The electrical box of a generator set is open below. Close it, so that nobody can reach live parts from underneath.

Datum: the box's centre line, the rear edge of the rear cross bearer, and the bearers' top faces. The bearers run across at 0 to 80 mm and 655 to 735 mm forward, and the floor may rest on them. The side panels' feet reach in to 388 mm either side of the middle. An earth bolt M8 with its cable lug stands on the rear bearer, 190 mm left and 40 mm forward.

The front panel's inner face is at 735 mm. It has an opening 592 mm wide, straight-sided up to 330 mm and round above, through which the alternator passes. That is a cylinder 576 mm across with its axis 330 mm up, and it moves a few millimetres on rubber mounts. Close the gap below it too. A switch cable rises 250 mm left, 620 mm forward, in a grommet for a 25 mm hole.

No load but vibration. 300 a year.

There are two openings to close, one flat and one upright, and they meet at the front. One sheet with a single fold covers both, so I use 2 mm DC01, laser cut and bent, then welded to the bearers and painted with them.

The flat part is 772 mm wide, 2 mm short of the side panels' feet on each side. It starts 60 mm forward: that laps the rear bearer by 20 mm for the weld and leaves the earth bolt, 20 mm behind its edge, on bare bearer. It ends at 733 mm, just inside the front panel.

There it turns up into an apron 670 mm wide and 330 mm high, the height of the alternator's axis. The apron laps the panel's opening by 39 mm on each side. Its top is cut to a radius of 296 mm round that axis, which leaves 8 mm round the 576 mm cylinder for movement on the mounts. The 25 mm hole takes the cable's grommet.

The apron's two ends beside the arch are 330 mm high and only 39 mm wide at the top. Left free, they have a frequency of about 30 Hz, the same as the engine's at 1800 rpm, and can swing and beat on the front panel 2 mm away. So each end has a 3.8 mm pilot hole, 315 mm from the middle and 310 mm up, and a 4.8 x 13 mm tapping screw from the front ties it to the panel. The end bends forward the 2 mm under about 5 N. It gives way as easily to the push that starts the screw, so a hand inside the box must back it. I ask the front panel's designer for two 5.5 mm holes at the same places.

The model, in build123d:

```python
"""Box floor. x runs to the right from the box's centre line, y forward and z up from the bearers' top faces. The rear bearer's rear edge is at y = 330."""

from build123d import *

X, Y, Z = Vector(1, 0, 0), Vector(0, 1, 0), Vector(0, 0, 1)
CUT = Mode.SUBTRACT
CRANK = Vector(0, 1540, 1535)  # the crank axis at the face of the flywheel housing
TAPPING_PILOT, GROMMET_HOLE = 3.8, 25
LEAK_AT = (-250, 950)
BEARER_Z = 1205
BOX_BEARER_YS = (370, 1025)
NARROW_BEARER = 80
WALL_T = 2
FRAME_BORE = 560
FRAME_T = 8
FRAME_R = FRAME_BORE / 2 + FRAME_T
BOX_HALF = 420
BOX_FLANGE = 32
BOX_Y = (BOX_BEARER_YS[0] - NARROW_BEARER / 2, BOX_BEARER_YS[1] + NARROW_BEARER / 2)
ARCH_R, APRON_HALF, FLOOR_START = FRAME_R + 8, 335, 390  # the frame moves on its mounts inside this arch
APRON_SCREWS_AT = [(-315, 310), (315, 310)]  # they tie the apron's ends to the front panel, or the engine would shake them


def frame(origin=(0, 0, 0), z=Z, x=None):
    """A plane that faces z. On an upright one y points up, unless x is given."""
    z = Vector(z).normalized()
    return Plane(origin, x_dir=x if x is not None else X if abs(z.Z) > 0.999 else Z.cross(z), z_dir=z)


def oblong(x0, x1, y0, y1):
    return [(x0, y0), (x1, y0), (x1, y1), (x0, y1)]


def prism(outline, depth, plane=Plane.XY, corner=0, mode=Mode.ADD):
    with BuildSketch(plane) as sketch:
        Polygon(*outline, align=None)
        if corner:
            fillet(sketch.vertices(), corner)
    extrude(sketch.sketch, amount=depth, dir=plane.z_dir, mode=mode)


def rounds(centres, diameter, depth, plane=Plane.XY, mode=Mode.ADD):
    with BuildSketch(plane) as sketch:
        with Locations(*centres):
            Circle(diameter / 2)
    extrude(sketch.sketch, amount=depth, dir=plane.z_dir, mode=mode)


def holes(centres, diameter, depth, plane=Plane.XY):
    rounds(centres, diameter, depth, plane, CUT)


def rod(start, way, length, diameter, mode=Mode.ADD):
    rounds([(0, 0)], diameter, length, frame(start, way), mode)


def bend_radius(t):
    return t if t < 6 else 1.5 * t


def folded(points, t, length, plane=Plane.XY, radii=None):
    """Sheet of one section: the metal lies left of the line through the points, with a bend at each corner."""
    points = [Vector(p) for p in points]
    left = [Z.cross((b - a).normalized()) for a, b in zip(points, points[1:])]
    other = [p + (m + n) * (t / (1 + m.dot(n))) for p, m, n in zip(points, [left[0], *left], [*left, left[-1]])]
    with BuildSketch(plane) as sketch:
        Polygon(*[(p.X, p.Y) for p in points + other[::-1]], align=None)
        for p, q, m, n, radius in zip(points[1:], other[1:], left, left[1:], radii or len(left) * [bend_radius(t)]):
            outside, inside = (p, q) if m.cross(n).Z > 0 else (q, p)
            fillet(sketch.vertices().sort_by_distance(inside)[0], radius)
            fillet(sketch.vertices().sort_by_distance(outside)[0], radius + t)
    extrude(sketch.sketch, amount=length, dir=plane.z_dir)


def flange(start, end, height, t, lip=0, relief=0):
    """Folds up the edge from start to end of a flat that lies to its left on z = 0. A lip turns outward."""
    start, end = Vector(start), Vector(end)
    along, length, root = (end - start).normalized(), (end - start).length, bend_radius(t) + 1.5 * t
    prism(oblong(-relief, length + relief, -t, root), t, Plane(start, along, Z), mode=CUT)
    folded([(-lip + t, height - t), (0, height - t), (0, 0), (root, 0)] if lip else [(0, height), (0, 0), (root, 0)], t, length, Plane(start, Z.cross(along), along))


half, front, axis = BOX_HALF - BOX_FLANGE - 2, BOX_Y[1] - 2, CRANK.Z - BEARER_Z
with BuildPart() as floor:
    prism(oblong(-half, half, FLOOR_START, front), WALL_T)
    flange((APRON_HALF, front), (-APRON_HALF, front), axis, WALL_T, relief=WALL_T)
    rod((0, front, axis), -Y, WALL_T, 2 * ARCH_R, CUT)
    holes(APRON_SCREWS_AT, TAPPING_PILOT, WALL_T, frame((0, front, 0), -Y))
    holes([LEAK_AT], GROMMET_HOLE, WALL_T)

result = floor.part
```
